Needed: an upright member on the midplane of an aircraft's pod, under the battery tray. It backs the glued belly seam, and passes the batteries' landing load to the skid. Volume is 100 a year, for dry conditions.

Measure y forward from the wing's leading edge and z up from the skid's sole.
- Bulkhead faces: y = −5 and y = 333.
- Tray: 3 mm thick, underside at z = 24. Slots for this part are 12.2 × 3.2 mm, at y = 182 and 254. Packs rest on its top.
- Two straps, 20 mm wide and 1.2 mm thick, pass under the tray at y = 220 and 287. The packs, 138 mm long, can be slid 80 mm aft; the front strap then moves to y = 146.
- Belly skin, inside: about z = 4 at y = 100, rising to about 11 at y = 333.
- Skid: under the skin, from y = 200 aft.

In a hard landing the packs press down with 100 N, centred at y = 263.

The load comes down ahead of the skid's front end, so this member works as a short cantilever as well as a seam backing. A flat plate on edge suits both. Birch plywood, 3 mm thick, is cut by laser to the belly's inside curve, so it can be glued along the whole seam.

Two 12 mm tabs locate it in the tray. They are 2.6 mm high in a 3 mm tray, so nothing stands up under the packs.

Three notches, 26 mm wide and 3 mm deep, let the straps pass with 3 mm to spare at each side. At y = 209, the aft end of a notch, about 16.8 mm of depth remains. If this part took everything, the stress there would be 100 N × 54 mm / 141 mm³ = 38 MPa; tray and skin share it in practice.

Three 26 × 10 mm windows save weight between y = 9 and 111. They end 83 mm behind the packs, and still 3 mm behind them when these are slid aft.

CAD program (FreeCAD, mm):

```python
"""Keel. Backs the shells' seam, and carries the packs' weight down to the belly skid; x forward, y up."""

import math
import FreeCAD as App
import Part
from FreeCAD import Vector

SIDES = (1, -1)
GLUE = 0.1  # bond line, and the play of a glued tube or peg
PLAY = 0.2  # round tabs, skins and whatever slides in
ROWS = [(-680, 76, 114, 19, 2), (-600, 73, 116, 21, 2), (-480, 68, 121, 27, 2.1), (-360, 60, 127, 37, 2.3), (-250, 45, 131, 48, 2.6), (-150, 22, 133, 58, 2.8), (-50, 6, 132, 64, 3), (50, 3, 128, 66, 3), (200, 3, 120, 66, 3), (310, 8, 113, 63, 2.8), (410, 10, 111, 62, 2.7)]
DOME = 85
WALL = 1
DRAFT = 1.5
PLY = 3
NOSE_FRAME = 333
FRONT_FRAME = -8
BATTERY_TRAY_Z = 24
TENON_W = 12
KEEL_TABS, KEEL_WINDOWS, KEEL_WINDOW = (182, 254), (22, 60, 98), (26, 10)
STRAPS = (220, 287)
STRAP_W = 20
SPARE_STRAP = 146  # where the front strap goes when the packs are slid 80 aft


def slab(x0, x1, y0, y1, z0, z1, r=0):
    """A block between these planes, its upright edges rounded."""
    block = Part.makeBox(x1 - x0, y1 - y0, z1 - z0, Vector(x0, y0, z0))
    if r:
        upright = [e for e in block.Edges if abs(e.Vertexes[0].Z - e.Vertexes[-1].Z) > 1e-6]
        block = block.makeFillet(r, upright)
    return block


def oblong(at, length, width):
    """A rounded opening."""
    x, y = at
    r = width / 2
    a = length / 2 - r
    edges = [
        Part.LineSegment(Vector(x - a, y - r, 0), Vector(x + a, y - r, 0)).toShape(),
        Part.Arc(Vector(x + a, y - r, 0), Vector(x + a + r, y, 0), Vector(x + a, y + r, 0)).toShape(),
        Part.LineSegment(Vector(x + a, y + r, 0), Vector(x - a, y + r, 0)).toShape(),
        Part.Arc(Vector(x - a, y + r, 0), Vector(x - a - r, y, 0), Vector(x - a, y - r, 0)).toShape(),
    ]
    return Part.Face(Part.Wire(edges))


def half_section(x, y0, y1, half, n, side):
    """One side of a section, a superellipse that leans in from the seam by the draft."""
    mid, high = (y0 + y1) / 2, (y1 - y0) / 2
    lean = math.tan(math.radians(DRAFT)) * half
    turns = [k * math.pi / 400 for k in range(401)]
    out = [abs(math.sin(t)) ** (2 / n) if 0 < k < 400 else 0 for k, t in enumerate(turns)]
    fine = [Vector(x, mid + (high - lean * r) * math.copysign(abs(math.cos(t)) ** (2 / n), math.cos(t)), side * half * r) for t, r in zip(turns, out)]
    run = [0.0]
    for a, b in zip(fine, fine[1:]):
        run.append(run[-1] + (b - a).Length)
    points, i = [fine[0]], 0
    for k in range(1, 12):
        s = run[-1] * k / 12
        while run[i + 1] <= s:
            i += 1
        points.append(fine[i] + (fine[i + 1] - fine[i]) * ((s - run[i]) / (run[i + 1] - run[i])))
    points.append(fine[-1])
    ways = [Vector(0, -lean, way * side * half).normalize() * (run[-1] / 12) for way in (1, -1)]
    curve = Part.BSplineCurve()
    curve.interpolate(Points=points, Parameters=[float(k) for k in range(13)], InitialTangent=ways[0], FinalTangent=ways[1])
    return curve.toShape()


def stations(inset, past):
    """ROWS, inset all round and closed by the dome, at even steps on curves that never overshoot them."""
    slope = lambda k, i: (ROWS[min(k + 1, len(ROWS) - 1)][i] - ROWS[max(k - 1, 0)][i]) / (ROWS[min(k + 1, len(ROWS) - 1)][0] - ROWS[max(k - 1, 0)][0])
    rows = [(r[0], *(r[i] + way * inset * math.hypot(1, slope(k, i)) for i, way in ((1, 1), (2, -1), (3, -1))), r[4]) for k, r in enumerate(ROWS)]
    rows[0] = (rows[0][0] - past, *(rows[0][i] - past * slope(0, i) for i in (1, 2, 3)), rows[0][4])
    x, y0, y1, half, n = rows.pop()
    for f in (1, 0.99, 0.97, 0.93, 0.87, 0.8, 0.7, 0.6, 0.5, 0.4, 0.3, 0.2, 0.1):
        mid, high = (y0 + y1) / 2, (y1 - y0) / 2
        rows.append((x - DOME + (DOME - inset) * math.sqrt(1 - f * f), mid - high * f, mid + high * f, half * f, n))
    steps = [math.hypot(b[0] - a[0], b[3] - a[3]) * (1 if b[0] > x - DOME else 0.4) for a, b in zip(rows, rows[1:])]
    rates = [[(v - u) / h for u, v in zip(a, b)] for a, b, h in zip(rows, rows[1:], steps)]
    slopes = [rates[0], *([2 * p * q / (p + q) if p * q > 0 else 0 for p, q in zip(a, b)] for a, b in zip(rates, rates[1:])), rates[-1]]
    out, count = [], 36
    for i in range(count):
        s, k = i * sum(steps) / (count - 1), 0
        while k < len(steps) - 1 and s > steps[k]:
            s, k = s - steps[k], k + 1
        t, h = s / steps[k], steps[k]
        out.append([(1 + 2 * t) * (1 - t) ** 2 * a + t * (1 - t) ** 2 * h * p + t * t * (3 - 2 * t) * b + t * t * (t - 1) * h * q for a, b, p, q in zip(rows[k], rows[k + 1], slopes[k], slopes[k + 1])])
    return out


def hull(inset=0, past=0):
    """The fuselage as a solid, inset from its outside; past lengthens it at the tail."""
    wires = [Part.Wire([half_section(*row, s) for s in SIDES]) for row in stations(inset, past)]
    return Part.makeLoft(wires, True, False, False, 8)


def room():
    """What frames and fittings may fill."""
    return hull(WALL + GLUE, 1)


top = BATTERY_TRAY_Z
x0, x1 = FRONT_FRAME + PLY + GLUE, NOSE_FRAME - GLUE
mid = PLY / 2
blank = Part.Face(Part.makePolygon([Vector(x0, 0, mid), Vector(x1, 0, mid), Vector(x1, top, mid), Vector(x0, top, mid), Vector(x0, 0, mid)]))
outline = blank.common(room()).Faces[0]
keel = outline.translated(Vector(0, 0, -mid)).extrude(Vector(0, 0, PLY))

tabs = [slab(x - TENON_W / 2, x + TENON_W / 2, top, top + PLY - 2 * PLAY, 0, PLY) for x in KEEL_TABS]
keel = keel.multiFuse(tabs).removeSplitter()
for x in (SPARE_STRAP, *STRAPS):
    keel = keel.cut(slab(x - STRAP_W / 2 - 3, x + STRAP_W / 2 + 3, top - 3, top + 3, 0, PLY, 2))
for x in KEEL_WINDOWS:
    keel = keel.cut(oblong((x, top - KEEL_WINDOW[1]), *KEEL_WINDOW).extrude(Vector(0, 0, PLY)))

result = keel
Part.show(result)
```
